A free-running track wheel turns on two ball bearings, on a fixed 5 mm axle that a nut clamps to an aluminium bracket. Something must hold the inner bearing off the bracket.

- The bearing's inner ring has a 5 mm bore and is 7.6 mm across its face; beyond that are the shield and the turning outer ring, which must stay free.
- The ring's face stands 6.5 mm from the bracket's face. The bracket's axle hole is 5.1 mm.
- The clamping force passes through this part, and it must not let the wheel tilt.
- Worst load: 27 N on the wheel, 11 mm from the bracket's face.
- Indoor use. Quantity: 400 a year.

This is a plain sleeve in the clamped stack, so its length and square ends matter most. It is turned from free-cutting steel, 6.5 mm long.

The outside is 7.5 mm. That covers nearly the whole inner ring. Even shifted by its 0.05 mm of play on the axle, the sleeve does not pass the ring's edge and touch the shield. The 5.1 mm bore slides over the axle and matches the bracket's hole, which gives the sleeve a full ring of aluminium to press on, about 24 mm².

The worst wheel load bends the joint by 27 x 11 = 297 N mm. For this section, about 220 N of clamping keeps the end faces closed, which an M5 nut gives easily. A thinner sleeve would need more clamping and press harder into the bracket.

The part in build123d (millimetres):

```python
"""Idler spacer."""

from build123d import *

WHEEL_Y = 85.5
SEAT_DEPTH = 3.5
BRACKET_WEB = 3
BRACKET_Y = 79.5
SPACER_ID, SPACER_OD = 5.1, 7.5
SPACER_L = WHEEL_Y + SEAT_DEPTH - BRACKET_Y - BRACKET_WEB
UP = (Align.CENTER, Align.CENTER, Align.MIN)
bore = SPACER_ID
outside = SPACER_OD
length = SPACER_L

with BuildPart() as sleeve:
    Cylinder(outside / 2, length, align=UP)
    Cylinder(bore / 2, length, align=UP, mode=Mode.SUBTRACT)

result = sleeve.part
```
